- Clockwise propeller, seen from above, for two of the four rotors of a 155 g camera quadcopter flown by beginners.
- Each rotor lifts 0.38 N in hover, on about 4 mN m; full speed is 6,100 rpm.
- Datum: top end of the shaft, z up. The shaft is 1.96 across, with a flat 0.35 deep on its last 2.4 mm, and a 1.25 cross hole at z -3.6, parallel to the flat.
- The gearbox cover's top is at z -14.8. The next rotors' axes are 160 away.
- A trim cap, 8.8 across, goes on top: bore 6.26 with ribs reaching in to 6.1, 2.3 deep.
- It hits walls and fingers, so no sharp edges.
- The user changes it with a small screwdriver, the cap staying on.
- 200,000 a year.

A large disc needs the least power, so I go to 136 mm, which leaves 24 mm to the next one. The two blades are widest, 17 mm in plan, at a radius of 24 mm. Their pitch falls from about 19 degrees there to 13 at the tip.

Polypropylene gives way in a strike and springs back. The blades thin from 1.5 to 0.9 mm, and both edges are rounded, 0.7 mm thick in front and 0.5 behind. The tip meets a finger at up to 43 m/s, and an end cut square, about 0.9 mm thick, would miss the need for no sharp edges. So the end is rounded over its whole thickness, as the long edges are, all round the tip, which has a radius of 5.5 mm in plan. A fixed radius of 0.3 mm above and below wouldn't fit at the back, where the blade is only 0.5 mm thick.

The hub's 2 mm bore is blind: it stops on the shaft's end, and a flat inside turns it until the cross holes line up. One 1.2 x 6 screw then goes through the shaft and bites in the plastic on both sides. Its head lies in the 8.8 mm part of the hub, below the cap's 6.2 mm seat, so the cap needn't come off. The hub reaches down to 0.6 mm above the cover, which limits how far a strike can tilt it on the shaft.

The anticlockwise propeller fits the same shaft, and without a mark nothing would tell the two apart. On the wrong rotor either one pushes down, and the drone flips at take-off. So a raised letter A, 3 mm high and 0.2 mm proud, stands on top of each blade, 12 mm from the axis. I ask the anticlockwise propeller's designer for a B of the same size in the same place, and the upper shell's designer for the matching letter, just as large, on each arm beside its rotor: A at the front left and rear right, B on the other two.

CAD program (build123d, mm):

```python
"""Propeller A, z up on the rotor's axis. The shaft's top end, the brief's datum, is at z 24.2 here."""

from build123d import *

BELOW = (Align.CENTER, Align.CENTER, Align.MAX)
ABOVE = (Align.CENTER, Align.CENTER, Align.MIN)
PROP_SCREW_L = 6
PROP_HEAD_D = 2.3
BUSH_BORE = 2
SHAFT_D = 1.96
SHAFT_TOP = 24.2
FLAT_DEPTH, FLAT_Z = 0.35, 21.8  # the flat that clocks and drives the propeller
BLADE = [
    (2.5, 2.8, -2.8, 21.3, 2.0, 1.5),
    (12, 5.9, -6.3, 21.1, 4.2, 1.4),
    (24, 8.2, -9.0, 21.3, 5.9, 1.3),
    (36, 7.2, -7.7, 21.8, 4.9, 1.2),
    (47, 6.3, -6.5, 22.4, 3.8, 1.1),
    (58, 5.6, -5.4, 22.9, 2.9, 1.0),
    (69, 4.9, -4.4, 23.3, 2.2, 0.9),
]
NOSE_T, TRAIL_T, CAMBER, PROP_R, TIP_R, TIP_Y = 0.7, 0.5, 0.05, 68, 5.5, 0.2
TIP = [  # from the trailing edge round to the leading one: direction, middle height, slope, thickness with about 0.1 to spare
    (-78, 21.69, -0.43, 0.56),
    (-52, 22.22, -0.30, 0.66),
    (-26, 23.01, -0.12, 0.88),
    (0, 23.73, 0.03, 1.0),
    (26, 24.17, 0.08, 0.98),
    (52, 24.33, 0.07, 0.84),
    (78, 24.36, 0.06, 0.76),
]
LETTER_X, LETTER_H = 12, 0.2  # the A on each blade: its place, and how far it stands proud
LETTER = [(-1.3, -1.5), (1.3, -1.5), (0.35, 1.5), (-0.35, 1.5)]
LETTER_GAPS = [[(-0.85, -1.6), (0.85, -1.6), (0.55, -0.6), (-0.55, -0.6)], [(-0.42, -0.1), (0.42, -0.1), (0, 1)]]
HUB_D, HUB_Z, HUB_HEAD_D, HUB_HEAD_Z, HUB_TOP = 6.2, 10, 8.8, 18.9, 23.1
CAP_SEAT_D, CAP_SEAT_TOP, SEAT_L = 6.2, 25.4, 2.9  # SEAT_L: the bore without draft, on each side of the cross screw
PROP_SCREW_Y = 2.9
PROP_SCREW_Z = 20.6
PROP_PILOT_D = 1


def turned(profile):
    """A body of revolution about z from (radius, z) corners."""
    with BuildPart() as body:
        with BuildSketch(Plane.XZ):
            Polygon(*profile, align=None)
        revolve(axis=Axis.Z)
    return body.part


def shaft_flat(play):
    """What the flat takes from the shaft's top."""
    with BuildPart() as flat:
        with Locations((SHAFT_D / 2 - FLAT_DEPTH + play, 0, FLAT_Z + 3 * play)):
            Box(2, 4, 4, align=(Align.MIN, Align.CENTER, Align.MIN))
    return flat.part


def camber_points(row, hand):
    """Trailing edge, middle and leading edge of a blade's mean line."""
    _, lead, trail, z, rise, _ = row
    return [(hand * trail, z - rise / 2), (hand * (lead + trail) / 2, z + CAMBER * (lead - trail)), (hand * lead, z + rise / 2)]


hand = -1

with BuildPart() as tip:  # what the rounding takes from the blade's end, in plan and over its whole thickness
    for angle, z, slope, thick in TIP:
        way = Vector(1, 0, 0).rotate(Axis.Z, hand * angle)
        edge, ahead = Vector(TIP_R, z), Vector(1, slope).normalized() * thick / 2
        up = Vector(-ahead.Y, ahead.X)
        above, below = edge - ahead + up, edge - ahead - up
        with BuildSketch(Plane((PROP_R - TIP_R, hand * TIP_Y, 0), x_dir=way, z_dir=way.cross(Vector(0, 0, 1)))):
            with BuildLine():
                ThreePointArc(above, edge, below)
                Polyline((below.X, below.Y), (below.X, 18), (TIP_R + 4, 18), (TIP_R + 4, 28), (above.X, 28), (above.X, above.Y))
            make_face()
    loft()

with BuildPart() as blade:
    for row in BLADE:
        trail, middle, lead = (Vector(p) for p in camber_points(row, hand))
        ends = []
        for edge, thick, way in ((trail, TRAIL_T, -hand), (lead, NOSE_T, hand)):  # both are rounded
            ahead = (edge - middle).normalized() * thick / 2
            up = Vector(-ahead.Y, ahead.X) * way
            ends.append([edge - ahead + up, edge, edge - ahead - up])
        with BuildSketch(Plane.YZ.offset(row[0])):
            with BuildLine():
                ThreePointArc(ends[0][0], middle + Vector(0, row[5] / 2), ends[1][0])
                ThreePointArc(*ends[1])
                ThreePointArc(ends[1][2], middle - Vector(0, row[5] / 2), ends[0][2])
                ThreePointArc(*ends[0][::-1])
            make_face()
    loft()
    add(tip.part, mode=Mode.SUBTRACT)
with BuildPart() as letter:  # follows the blade's top; the anticlockwise propeller is to have a B
    with BuildSketch(Plane.XY.offset(HUB_Z)):
        with Locations((LETTER_X, 0)):
            Polygon(*LETTER, align=None)
            for gap in LETTER_GAPS:
                Polygon(*gap, align=None, mode=Mode.SUBTRACT)
    extrude(amount=20)
    add(Pos(0, 0, LETTER_H) * blade.part, mode=Mode.INTERSECT)
r, head, seat, bore, parting = HUB_D / 2, HUB_HEAD_D / 2, CAP_SEAT_D / 2, BUSH_BORE / 2, BLADE[0][3]
with BuildPart() as socket:  # blind, with a flat: the propeller stops on the shaft's end with the cross holes in line
    add(turned([(0, HUB_Z), (bore + 0.3, HUB_Z), (bore + 0.08, HUB_Z + 0.5), (bore, PROP_SCREW_Z - SEAT_L), (bore, SHAFT_TOP - 0.3), (bore - 0.2, SHAFT_TOP), (0, SHAFT_TOP)]))
    add(shaft_flat(0.03), mode=Mode.SUBTRACT)
with BuildPart() as prop:
    add(turned([(0, HUB_Z), (r - 0.08, HUB_Z), (r + 0.08, HUB_HEAD_Z - 0.5), (head - 0.5, HUB_HEAD_Z - 0.3), (head - 0.03, HUB_HEAD_Z + 0.3), (head, parting), (head - 0.03, HUB_TOP),
                (seat, HUB_TOP), (seat, CAP_SEAT_TOP - 0.3), (seat - 0.3, CAP_SEAT_TOP), (0, CAP_SEAT_TOP)]))
    with PolarLocations(0, 2):
        add(blade.part)
        add(letter.part)
    add(socket.part, mode=Mode.SUBTRACT)
    with Locations(Location((0, PROP_SCREW_Y, PROP_SCREW_Z), (-90, 0, 0))):  # the cross screw bites on both sides of the shaft
        Cylinder(PROP_PILOT_D / 2, PROP_SCREW_L + 0.7, align=BELOW, mode=Mode.SUBTRACT)
        Cylinder(PROP_HEAD_D / 2 + 0.15, head, align=ABOVE, mode=Mode.SUBTRACT)

result = prop.part
```
